- One of two elastic straps that hold up the wearer's left forefoot from a cuff at the calf.
- It hangs between two ring bars, 3 mm thick and 21 mm long inside. In a crouch they are about 230 mm apart along the strap, and the lower bar lies 8 mm further forward.
- The path turns 19° outward from the wearer, 41 mm below the upper bar.
- Pull: just taut in a crouch, about 18 N standing, 23 N at push-off. The rating is 25 N.
- The ankle moves through 49° from the crouch to push-off, and through about 21° of that at each walking step.
- Three-bar slides for 20 mm strap hold the ends. The lift must be adjustable, and the wearer must be able to fit a spare.
- Skin, sweat, daylight.
- Two per brace: 1,000 a year.

The strap must stretch at every step and return, and it can touch the skin, so I choose synthetic polyisoprene of about 40 Shore A, in 1.5 mm sheet. A steel-rule die cuts the outline cheaply and leaves a smooth edge.

There are no holes, because a stretched hole is where rubber tears. Each end goes round its bar and doubles back through a slide. Pulling the lower tail, 66 mm long, sets the lift, and a spare is threaded the same way.

The ends are 20 mm wide, to suit the slides and the 21 mm bars. The narrowest part, about 18 mm, carries 23 / (18 × 1.5) = 0.85 MPa at push-off. The outline curves between the bars and widens to about 33 mm just above the bend. Pull and ageing are still to be tested; the strap is a wearing part.

Natural rubber would stretch as well, but on the skin it can set off a latex allergy. Synthetic polyisoprene has none of the latex proteins that cause it, so one kind of strap suits every wearer. The sheet is ordered free of natural rubber, and spares are cut from it too. It costs more and tears a little more easily, which the low stress allows. I ask the designer of the right foot's straps for the same material, since one strap of natural rubber would bring the hazard back. Until those straps are of it too, the brace must be marked as containing natural rubber; it has no such marking yet.

The model, in FreeCAD:

```python
"""Left lift strap, as it hangs in the crouch: x outward from the wearer, y up from the ground, z forward.

The middle of the upper bar is at (0, 236, 14).
"""

import math
import FreeCAD as App
import Part
from FreeCAD import Vector

WEBBING = 1.5
LAYER_GAP = 0.15
LIFT_EDGES = [(4, 195, 30), (-6, 160, 10), (-6, 132, 20), (-2, 100, 100), (12, 56, 60)], [(32, 56, 60), (16, 100, 100), (14, 132, 20), (14, 158, 6), (25, 164, 8), (38, 210, 8), (24, 228, 6)]  # rear, front: distance forward, height above the ground, radius
LIFT_BEND, LIFT_SLANT, LIFT_X, LIFT_W, LIFT_TAIL = 195, 19, 22, 20, 66
LIFT_TOP = 236
LIFT_TOP_X = 14
TOE_RING = (3, 21, 11)  # section, inside length and height
SLIDE_ALONG = dict(lift_top=45)  # where the adjusters sit on their straps' straight runs


def polar(radius, degrees, z=0):
    return Vector(radius * math.cos(math.radians(degrees)), radius * math.sin(math.radians(degrees)), z)


def tan(degrees):
    return math.tan(math.radians(degrees))


def contour(corners):
    """The face inside anticlockwise corners (x, y, radius). Radii that would overlap shrink until they meet."""
    points, arcs, edges = [Vector(x, y, 0) for x, y, _ in corners], [], []
    sides = [b - a for a, b in zip(points[-1:] + points, points + points[:1])]
    turns = [math.atan2(a.cross(b).z, a.dot(b)) for a, b in zip(sides, sides[1:])]
    wanted = [r * math.tan(abs(turn) / 2) for (_, _, r), turn in zip(corners, turns)]
    shares = [side.Length / max(a + b, side.Length) for side, a, b in zip(sides, wanted[-1:] + wanted, wanted + wanted[:1])]
    for k, here in enumerate(points):
        come, go = Vector(sides[k]).normalize(), Vector(sides[k + 1]).normalize()
        reach = wanted[k] * min(shares[k], shares[k + 1])
        start, end = here - come * reach, here + go * reach
        bend = math.cos(turns[k] / 2)
        half = ((start + end) * 0.5 + here * bend) * (1 / (1 + bend))
        arcs.append((start, half, end))
    for k, (start, half, end) in enumerate(arcs):
        if (start - arcs[k - 1][2]).Length > 1e-4:
            edges.append(Part.LineSegment(arcs[k - 1][2], start).toShape())
        if (end - start).Length > 1e-4:
            edges.append(Part.Arc(start, half, end).toShape())
    return Part.Face(Part.Wire(edges))


class Track:
    """The middle line of a band in plan: from a point round wheels (x, y, radius; + turns left) to a point."""

    def __init__(self, *wheels):
        self.wheels, self.legs, self.length = [(*w, 0)[:3] for w in wheels], [], 0  # legs: distance, start, heading, length, radius
        for (x0, y0, r0), (x1, y1, r1) in zip(self.wheels, self.wheels[1:]):
            apart = math.hypot(x1 - x0, y1 - y0)
            heading = math.degrees(math.atan2(y1 - y0, x1 - x0) - math.asin((r1 - r0) / apart))
            if r0:
                before = self.legs[-1][2]
                self.add(Vector(x0, y0, 0) + polar(r0, before - 90), before, abs(r0) * math.radians(math.copysign(1, r0) * (heading - before) % 360), r0)
            self.add(Vector(x0, y0, 0) + polar(r0, heading - 90), heading, math.sqrt(apart**2 - (r1 - r0) ** 2), 0)

    def add(self, start, heading, length, radius):
        self.legs.append((self.length, start, heading, length, radius))
        self.length += length

    def middle(self, leg):
        return self.legs[leg][0] + self.legs[leg][3] / 2

    def point(self, s, z=0, out=0):
        """The point at distance s and height z, out to the right of the middle line."""
        begun, start, heading, _, radius = next((leg for leg in reversed(self.legs) if leg[0] <= s), self.legs[0])
        now = heading + (math.degrees((s - begun) / radius) if radius else 0)
        spot = start + (polar(radius, heading + 90) + polar(radius, now - 90) if radius else polar(s - begun, heading))
        return spot + polar(out, now - 90, z)

    def section(self, thickness, z=0, past=0):
        """The band seen along z, running on by past at both ends."""
        marks, sides = [-past, *[leg[0] for leg in self.legs[1:]], self.length + past], []
        for out in (thickness / 2, -thickness / 2):
            edges = []
            for a, b, leg in zip(marks, marks[1:], self.legs):
                start, half, end = (self.point(s, z, out) for s in (a, (a + b) / 2, b))
                edges.append(Part.Arc(start, half, end).toShape() if leg[4] else Part.LineSegment(start, end).toShape())
            sides.append(edges)
        first, last = (Part.LineSegment(self.point(s, z, thickness / 2), self.point(s, z, -thickness / 2)).toShape() for s in (marks[0], marks[-1]))
        return Part.Face(Part.Wire([*sides[0], last, *reversed(sides[1]), first]))


def on_wheel(wheel, angle, run):
    """The end of a band that leaves the wheel at this bearing and runs straight on (backward, if run is negative)."""
    x, y, radius = wheel
    end = Vector(x, y, 0) + polar(abs(radius), angle) + polar(run, angle + math.copysign(90, radius))
    return end.x, end.y


def grown(wheel, by, turn=1):
    return wheel[0], wheel[1], turn * (wheel[2] + by)


class Band:
    """Sheet goods cut to a flat outline (distance along the track, height, radius), and laid along a track."""

    def __init__(self, track, thickness, outline):
        self.track, self.thickness, self.outline = track, thickness, outline

    def part(self):
        flat = contour(self.outline)
        low, high, reach = flat.BoundBox.YMin, flat.BoundBox.YMax, self.thickness / 2 + 0.12
        blank = self.track.section(self.thickness, low - 3, 3).extrude(Vector(0, 0, high - low + 6))
        knife, step = [], min(6, *[abs(leg[4]) / 3 for leg in self.track.legs if leg[4]])
        for edge in flat.Edges:
            steps = max(round(edge.Length / step), 4)
            first, last = edge.ParameterRange
            spots = [edge.valueAt(first + (last - first) * k / steps) for k in range(steps + 1)]
            rails = []
            for out in (reach, -reach):
                rail = Part.BSplineCurve()
                rail.interpolate(Points=[self.track.point(p.x, p.y, out) for p in spots], Parameters=[float(k) for k in range(steps + 1)])
                rails.append(rail)
            knife.append(rails[0].makeRuledSurface(rails[1]).toShape())
        pieces, _ = blank.generalFuse([Part.Shell(knife)])
        return min(pieces.Solids, key=lambda solid: abs(solid.Volume - flat.Area * self.thickness))


def hairpin(centre, heading, radius, tail):
    """The wheel and end of a strap that arrives on this heading, turns back round a bar (+ to the left) and ends on itself."""
    x, y = centre
    end = Vector(x, y, 0) - polar(tail, heading) + polar(radius - math.copysign(WEBBING + LAYER_GAP, radius), heading - 90)
    return (x, y, radius), (end.x, end.y)


def doubled(centre, heading, radius, closed, tail):
    """As hairpin, but from the distance closed onward the two layers lie together."""
    way, (bar, end) = math.copysign(1, radius), hairpin(centre, heading, radius, tail)
    ease = Vector(end[0], end[1], 0) + polar(tail - closed, heading) + polar(6 * way, heading + 90)
    return bar, (ease.x, ease.y, -6 * way), end


RING_TURN = (TOE_RING[0] + WEBBING) / 2 + 0.1
RING_SPAN = TOE_RING[0] + TOE_RING[2]
LIFT_WHEEL, LIFT_HEADING = (RING_TURN - 20, LIFT_BEND, -20), 270 - LIFT_SLANT
RING_BARS = (RING_TURN + WEBBING / 2, RING_TURN + WEBBING / 2 + RING_SPAN)  # heights
LIFT_KNEE = Vector(*on_wheel(LIFT_WHEEL, -LIFT_SLANT, 0), 0) + polar(RING_TURN, LIFT_HEADING - 90)
RING_X = LIFT_KNEE.x - (LIFT_KNEE.y - RING_BARS[1]) * tan(LIFT_SLANT)
LIFT_WAIST_X = LIFT_EDGES[0][1][0] + LIFT_W / 2  # where the upper slide sits


def lift_strap_band():
    """It has no hole: each end is doubled round the bar of a ring and held by a slide, so the wearer can thread a spare. The lower tail sets the lift."""
    # Synthetic polyisoprene of 40 Shore A, free of latex proteins, just taut in the crouch. It pulls 18 N standing and 23 N at push-off, 46 N a foot, with 0.85 MPa where it is narrowest
    (bar, ease, _), inside = doubled((0, LIFT_TOP), 90, RING_TURN, 12, LIFT_TAIL), grown(LIFT_WHEEL, WEBBING + LAYER_GAP, -1)
    track = Track(on_wheel(inside, -LIFT_SLANT, -SLIDE_ALONG["lift_top"] - 14), inside, grown(ease, 0, -1), grown(bar, 0, -1), LIFT_WHEEL,
                  *doubled((RING_X, RING_BARS[1]), LIFT_HEADING, -RING_TURN, 12, LIFT_TAIL))
    rear, front = ([(track.legs[6][0] + LIFT_TOP - z + max(LIFT_BEND - z, 0) * (1 / math.cos(math.radians(LIFT_SLANT)) - 1), x, r) for x, z, r in edge] for edge in LIFT_EDGES)
    tail = [(0, LIFT_WAIST_X, 4), (28, LIFT_WAIST_X, 10), (track.middle(1), LIFT_TOP_X, 30)]
    return Band(track, WEBBING, [*[(s, x - LIFT_W / 2, r) for s, x, r in tail], *rear, *[(track.length, LIFT_X + side * LIFT_W / 2, 4) for side in (-1, 1)], *front,
                                 *[(s, x + LIFT_W / 2, r) for s, x, r in reversed(tail)]])


def make_right_lift_strap():
    return lift_strap_band().part()


def make_left_lift_strap():
    return make_right_lift_strap().mirror(Vector(0, 0, 0), Vector(1, 0, 0))


result = make_left_lift_strap()
Part.show(result)
```
